- Ties an upright tube to a vehicle's wall. A second one sits higher on the same tube, gripping it without a wall.
- Tube: 50 mm nominal, 50.16 ±0.35 mm over its paint, with a 2 mm aluminium wall. Its axis stands 32 mm from the wall.
- Two M6 screws come through the wall from inside, 31 mm either side of the tube, and reach 12 mm past its face.
- The tube must lift out upward without removing the clamp from the wall.
- Load: a 200 N pull high on the tube becomes about 1.1 kN at the clamp, in any horizontal direction.
- Room: 40 mm from the tube's axis to a side wall on one side, 56 mm to a socket on the other.
- Outdoor damp; 200 a year.

A split clamp would need loose halves, so I use a closed block with a plain bore and one set screw. Loosen the screw and the tube lifts out.

The bore is 51 mm, which passes the thickest painted tube at 50.51 mm. An M6 set screw in the front presses the tube against the back of the bore. The bore's centre is therefore 32.5 mm from the wall, half the play beyond the tube's own axis, and 7 mm of metal remains behind it.

The block is 68.5 x 76 x 22 mm, milled from 6061 flat bar in two set-ups on a five-axis mill. A three-axis mill needs at least three, as the holes enter from above, from the front and from the back. At 76 mm wide it leaves 2 mm to the side wall. Two M6 holes, threaded 14 mm deep, take the wall screws. Pulled straight off the wall, each screw carries about 550 N, which is little for M6. Tumbling and anodising finish it.

CAD program (build123d, mm):

```python
"""Clamp for the mast, which is the brief's tube. x points to the vehicle's wall, z up. The origin lies on the bore's axis at half
the block's height, 0.5 mm farther from the wall than the tube's axis."""

from build123d import *

HULL_X = 660
RECESS_DEEP = 54
RECESS_X = HULL_X - RECESS_DEEP
MAST_X = -638
MAST_D = 50
CLAMP_W, CLAMP_H, CLAMP_FRONT, CLAMP_SCREW = 76, 22, 36, 31
MAST_OUT, CLAMP_PLAY = -MAST_X - RECESS_X, 1  # the play takes the raw tube's size and ovality, and its coat
CLAMP_BACK = MAST_OUT + CLAMP_PLAY / 2  # the set screw presses the mast against the back of the bore
UP = (Align.CENTER, Align.CENTER, Align.MIN)
CLAMP_BORE, CLAMP_THREAD = MAST_D + CLAMP_PLAY, 14

with BuildPart() as clamp:
    with BuildSketch():
        with Locations(((CLAMP_BACK - CLAMP_FRONT) / 2, 0)):
            RectangleRounded(CLAMP_BACK + CLAMP_FRONT, CLAMP_W, 2)
        Circle(CLAMP_BORE / 2, mode=Mode.SUBTRACT)
    extrude(amount=CLAMP_H / 2, both=True)
    with Locations(Location((0, 0, 0), (0, -90, 0))):
        Cylinder(3, CLAMP_FRONT, align=UP, mode=Mode.SUBTRACT)  # M6 set screw
    with Locations(*[Location((CLAMP_BACK, side * CLAMP_SCREW, 0), (0, -90, 0)) for side in (-1, 1)]):
        Cylinder(3, CLAMP_THREAD, align=UP, mode=Mode.SUBTRACT)  # M6
        Cylinder(2.5, CLAMP_THREAD + 3, align=UP, mode=Mode.SUBTRACT)

result = clamp.part
```
